A drone's arm folds sideways at a joint of two halves; this is the half on the body side. Datum: the parting face is x 0, with the body toward -x; y points to the latch, z along the hinge. All in mm.
- Grip a 24 h8 carbon tube ending at x -2, without play, removable. A 2.05 hole in its wall at x -8.5, facing -y, must fix its angle.
- The other half has an end ring 26.5 across and a tongue 12.8 high over its bushes. A 3 mm spring pin, 30 long, joins them at x 0, y -16.4, and must stay fixed here.
- The latch's 2.5 pin lies across at x -5.75, y 14.8, pulled toward +x with 300 N. It must not jump outward, and the pull must be adjustable. The latch leaves 8.2 in z, and y up to 18.8.
- The rotor's three 3 mm leads run through the tube and across this joint, and bend as it folds.
- Rotor thrust bends the joint with 7 N·m.
- 800 a year, outdoors.

The hinge fork, latch catch and tube clamp must keep their places to each other, so I mill them in one piece from 6061 and anodise it.

The barrel is 26.5 mm across, to meet the other ring, and 30 mm long. Its bore is 24.03 mm, with a shoulder at x -2 for the tube, which leaves 21 mm open for the leads. A saw slit and two M2 screws close it on the tube. An M2 key screw on a flat enters the tube's hole.

The fork is 30 mm high with a 13 mm gap, which leaves the tongue 0.1 mm a side. Its two cheeks grip more of the pin than the tongue does, so the pin stays put.

The catch is 7.6 mm wide. The latch's pin enters a 3 mm slot from behind, under a 2.1 mm lip that keeps it from jumping out. It bears on an M2.5 set screw, which adjusts the pull. At its weakest, beside the screw, the catch has 2.5 × 5.1 mm left and sees a mean shear of 300 / 12.75 = 24 MPa.

CAD program (CadQuery, mm):

```python
"""Inner sleeve. Carries the fork, and the keeper, whose lip holds the hook's pin down on the tip of the latch screw."""

from math import acos, atan, cos, hypot, sin
import cadquery as cq

TUBE_D, TUBE_BORE = 24, 22  # roll-wrapped carbon tube, ground to h8
CLAMP_BORE, SHOULDER_BORE, LEAD_IN = TUBE_D + 0.03, 21, 0.3
KEY_D = 2
KEY_L = 3
KEY_SEAT = TUBE_BORE / 2 + 0.25 + KEY_L
CLEAR = {2: 2.2, 2.5: 2.7, 3: 3.4}
SLIT = 0.8
SLEEVE_D, SLEEVE_L, SLEEVE_STOP = 26.5, 30, 2
EAR_L, EAR_Y, EAR_HALF, EAR_SCREW_Y, EAR_SCREWS = 8, -17.8, 3, -15.5, (24, 28)
SAW_D, SAW_Y, SAW_END = 25, -23.5, 19
PIVOT_Y, KNUCKLE_R, PIVOT_D = -16.4, 3, 3
FORK_L = 4.5
FORK_HALF = 15
FORK_GAP = 6.5
KEY_X, KEY_LAND, KEY_LAND_END = 8.5, 5, 11.5  # the key screw's seat behind the knuckle
KEEPER = (-6.5, -1.5)
KEEPER_Y = 18.4
KEEPER_HALF = 3.8
KEEPER_SLOT = 3
KEEPER_THROAT = -4
NOSE_PIN = (-5.75, 14.8)


def closed_y(half):
    """The whole outline from its half at +y."""
    return [*half, *[(x, -y) for x, y in half[::-1] if y]]


def key_land():
    """The section of the key screw's seat, whose flanks run out into the barrel."""
    radius, half = SLEEVE_D / 2, KEY_LAND / 2
    leaving = atan(half / KEY_SEAT) + acos(radius / hypot(half, KEY_SEAT))
    return closed_y([(-KEY_SEAT, half), (-radius * cos(leaving), radius * sin(leaving))])


def sleeve(way, knuckle_l):
    """A slit barrel with its clamping ears, which runs from the parting toward way * x."""
    barrel = cq.Workplane("YZ").circle(SLEEVE_D / 2).extrude(way * SLEEVE_L)
    land = (
        cq.Workplane("YZ", origin=(way * knuckle_l, 0, 0))
        .polyline(key_land())
        .close()
        .extrude(way * (KEY_LAND_END - knuckle_l))
    )
    ears = cq.Workplane("XY").box(EAR_L, -EAR_Y, 2 * EAR_HALF).translate((way * (SLEEVE_L - EAR_L / 2), EAR_Y / 2, 0))
    screws = cq.Workplane("XY").pushPoints([(way * x, EAR_SCREW_Y) for x in EAR_SCREWS])
    saw = (
        cq.Workplane("XY")
        .center(way * (SAW_END + SLEEVE_L / 2), SAW_Y)
        .slot2D(SLEEVE_L + SAW_D, SAW_D)
        .extrude(SLIT / 2, both=True)
    )
    key = cq.Workplane("XZ").center(way * KEY_X, 0).circle(KEY_D / 2).extrude(SLEEVE_D)
    return (
        barrel.union(land)
        .union(ears)
        .cut(screws.circle(CLEAR[2] / 2).extrude(EAR_HALF))
        .cut(screws.circle(1).extrude(-EAR_HALF))
        .cut(saw)
        .cut(key)
    )


def sleeve_bore(way):
    profile = [(0, 0), (0, SHOULDER_BORE / 2 + LEAD_IN), (LEAD_IN, SHOULDER_BORE / 2), (SLEEVE_STOP, SHOULDER_BORE / 2), (SLEEVE_STOP, CLAMP_BORE / 2),
               (SLEEVE_L - LEAD_IN, CLAMP_BORE / 2), (SLEEVE_L, CLAMP_BORE / 2 + LEAD_IN), (SLEEVE_L, 0)]
    return cq.Workplane("XY").polyline([(way * x, r) for x, r in profile]).close().revolve(360, (0, 0, 0), (1, 0, 0))


def knuckle(length):
    """The plan of a knuckle: round about the pivot, and fast to its barrel over that length."""
    return (
        cq.Sketch()
        .push([(0, PIVOT_Y)])
        .circle(KNUCKLE_R)
        .reset()
        .push([(length / 2, PIVOT_Y - KNUCKLE_R + 12 / 2)])
        .rect(abs(length), 12)
        .reset()
        .clean()
    )


def fork():
    """Its cheeks grip 16 mm of the pin, dry, against the bushes' 11, so that the pin stays with them. They slope down to the barrel."""
    back, brow = PIVOT_Y - KNUCKLE_R, PIVOT_Y + KNUCKLE_R
    cheeks = (
        cq.Workplane("YZ")
        .polyline(closed_y([(back, FORK_HALF), (brow, FORK_HALF), (0, FORK_HALF + brow)]))
        .close()
        .extrude(FORK_L, both=True)
    )
    return cq.Workplane("XY").placeSketch(knuckle(-FORK_L)).extrude(FORK_HALF, both=True).intersect(cheeks)


gap = cq.Workplane("XY").box(2 * FORK_L, 12, 2 * FORK_GAP).translate((0, -SLEEVE_D / 2 - 12 / 2, 0))

keeper = (
    cq.Workplane("XY")
    .center(sum(KEEPER) / 2, KEEPER_Y / 2)
    .rect(KEEPER[1] - KEEPER[0], KEEPER_Y)
    .extrude(KEEPER_HALF, both=True)
)
throat = (
    cq.Workplane("XY")
    .center(KEEPER_THROAT - 5, NOSE_PIN[1])
    .slot2D(10, KEEPER_SLOT)
    .extrude(2 * KEEPER_HALF, both=True)
)
nose = cq.Workplane("YZ", origin=(KEEPER[1], NOSE_PIN[1], 0)).circle(1.25).extrude(NOSE_PIN[0] - KEEPER[1])
pivot = cq.Workplane("XY").center(0, PIVOT_Y).circle(PIVOT_D / 2).extrude(FORK_HALF, both=True)

result = (
    sleeve(-1, FORK_L)
    .union(fork())
    .cut(gap)
    .union(keeper.cut(throat))
    .cut(nose)
    .cut(pivot)
    .cut(sleeve_bore(-1))
)
```
